Under a small quadcopter, this cover keeps the cell in and is opened by hand, without tools, for every charge. From the middle of the belly opening, at the inside of its 0.95 mm floor, the opening measures 18.4 × 42 mm with 2 mm corners; a 17 × 28 × 7.5 mm cell of 5.4 g lies on the cover 2.8 mm aft of the middle, pressed down with 6.5 N; ribs overhang the long edges by 0.4 mm at floor level; the floor runs on at least 1 mm past the tail end and 2 mm past the nose end; and behind the cell a space 4.2 mm long, 8 mm wide and 8.6 mm high is free. It must stay shut in a 1 m drop onto the craft's feet, with the belly 8.6 mm above the ground, and let air reach the cell; 200,000 a year, moulded without slides.

I choose a snap door in moulded ABS, since a screw would wear out its thread with daily charging. Two tabs hook 1.1 mm over the floor at the nose end. At the tail a hairpin latch, 7 mm wide, stands up in the free space behind the cell; its barb catches 0.5 mm of floor, and its free leg ends in a thumb piece. The hairpin gives a long spring in 3.3 mm of length. Its spring alone takes about 3.5 N to free. The cell's 6.5 N puts about 3.7 N of load on the barb, and friction there, at a coefficient of 0.3, adds about 1 N, so I expect at least 4.5 N at the thumb piece, to be tested.

The plate is 1.1 mm thick and would bow under the cell in a drop, pulling the barb off its edge. Two skids, 2.5 mm deep, run along the outside and raise the bending stiffness from about 1.6 to 16 mm⁴. They leave 6 mm above the ground. The six air slots run lengthwise beside the skids, so that they cut few of the plate's long fibres. Everything draws straight out of the mould.

The part in build123d (millimetres):

```python
"""Battery door, as it sits in the craft: z = 0 is the ground, 9.55 mm below the inside of the belly's floor; x = y = 0 is the middle of the opening, and +y points to the tail."""

import math
from build123d import *

WALL = 0.95
BELLY = 8.6
TAIL_Y = 30.5
RIB_DRAFT = 0.6
CATCH_PLAY = 0.1  # under each barb and tab, so that it clicks home
RIB = WALL
CELL_Y = 2.8
BAY_W, BAY_FRONT, BAY_REAR, BAY_CORNER, DOOR_GAP = 18.4, -21, 21, 2, 0.1
FLOOR, DOOR_T = BELLY + WALL, 1.1
LATCH_W, LATCH_H, LATCH_T, LATCH_GAP, LATCH_BARB = 7, 7.5, 1.1, 1.1, 0.5  # 3.5 N bends it free, without the friction from the cell's load on the barb
TAB_W, TAB_X, TAB_L = 2.4, 5.9, 1.2
VENT_L, VENT_W, VENT_PITCH = 10, 1.4, (4, 13.5)  # lengthwise, so that the door stays stiff
SKID_H, SKID_EDGE = 2.5, 0.3  # height, and the radius at root and crest
SKID_ROOT, SKID_CREST = (-19.5, 18.5), (-13.5, 15)  # their ends in y; they run out in ramps
UP = (Align.CENTER, Align.CENTER, Align.MIN)


def tan(angle):
    return math.tan(math.radians(angle))


def level(z):
    return Plane.XY.offset(z)


LATCH_BACK = BAY_REAR - DOOR_GAP
LATCH_FRONT = LATCH_BACK - 2 * LATCH_T - LATCH_GAP


def latch_sides():
    """The latch's width, with its draft."""
    with BuildPart() as sides:
        with BuildSketch(Plane.XZ):
            with Locations((0, BELLY - 0.6)):
                Trapezoid(LATCH_W, LATCH_H + 1, 90 - RIB_DRAFT, align=(Align.CENTER, Align.MIN))
        extrude(amount=-TAIL_Y)
    return sides.part


def door_skid():
    """A rib along the outside of the door, from near its tabs to the latch's root."""
    face, crest = FLOOR - DOOR_T, FLOOR - DOOR_T - SKID_H
    with BuildPart() as skid:
        with BuildSketch(Plane.XZ) as across:
            with Locations((0, face)):
                Rectangle(VENT_PITCH[0] - VENT_W, DOOR_T / 2, align=(Align.CENTER, Align.MIN))
                Trapezoid(RIB + 2 * SKID_H * tan(RIB_DRAFT), SKID_H, 90 - RIB_DRAFT, rotation=180, align=(Align.CENTER, Align.MIN))
            fillet([corner for corner in across.vertices() if abs(corner.X) < RIB], SKID_EDGE)
        extrude(amount=TAIL_Y, both=True)
        with BuildSketch(Plane.YZ):
            Polygon((SKID_ROOT[0], face), (SKID_CREST[0], crest), (SKID_CREST[1], crest), (SKID_ROOT[1], face), align=None)
        extrude(amount=VENT_PITCH[0], both=True, mode=Mode.INTERSECT)
    return skid.part


skid = door_skid()
with BuildPart() as door:
    with BuildSketch(level(FLOOR)):
        with Locations((0, (BAY_FRONT + BAY_REAR) / 2)):
            RectangleRounded(BAY_W - 2 * DOOR_GAP, BAY_REAR - BAY_FRONT - 2 * DOOR_GAP, BAY_CORNER - DOOR_GAP)
        with Locations((0, CELL_Y)), GridLocations(*VENT_PITCH, 3, 2):
            SlotOverall(VENT_L, VENT_W, rotation=90, mode=Mode.SUBTRACT)
        with Locations((0, LATCH_FRONT + LATCH_T)):
            Rectangle(LATCH_W + 2, 4, align=(Align.CENTER, Align.MIN), mode=Mode.SUBTRACT)
    extrude(amount=-DOOR_T)
    with GridLocations(VENT_PITCH[0], 0, 2, 1):
        add(skid)
    # hairpin latch: its free leg carries the barb and ends in a thumb piece
    bend, lean, catch = BELLY + LATCH_H - LATCH_T - LATCH_GAP / 2, 0.12, FLOOR + CATCH_PLAY
    with BuildSketch(Plane.YZ):
        with BuildLine():
            Polyline((LATCH_FRONT + lean, bend), (LATCH_FRONT, BELLY), (LATCH_FRONT + LATCH_T, BELLY), (LATCH_FRONT + LATCH_T + lean, bend))
            CenterArc(((LATCH_FRONT + LATCH_BACK) / 2, bend), LATCH_GAP / 2 - lean, 0, 180)
            Polyline((LATCH_BACK - LATCH_T - lean, bend), (LATCH_BACK - LATCH_T, BELLY - 0.6), (LATCH_BACK, BELLY - 0.6),
                     (LATCH_BACK, catch), (LATCH_BACK + DOOR_GAP + LATCH_BARB, catch),
                     (LATCH_BACK + DOOR_GAP + LATCH_BARB, catch + 0.3), (LATCH_BACK - lean / 3, catch + 1.6), (LATCH_BACK - lean, bend))
            CenterArc(((LATCH_FRONT + LATCH_BACK) / 2, bend), LATCH_GAP / 2 + LATCH_T - lean, 0, 180)
        make_face()
    latch = extrude(amount=LATCH_W / 2, both=True, mode=Mode.PRIVATE)
    add(latch & latch_sides())
    # two tabs that hook over the floor
    with Locations(*[(s * TAB_X, BAY_FRONT + DOOR_GAP, FLOOR) for s in (1, -1)]):
        Box(TAB_W, 2 * TAB_L, DOOR_T + CATCH_PLAY, align=UP)
        Box(TAB_W, TAB_L, CATCH_PLAY, align=(Align.CENTER, Align.MAX, Align.MIN), mode=Mode.SUBTRACT)

result = door.part
```
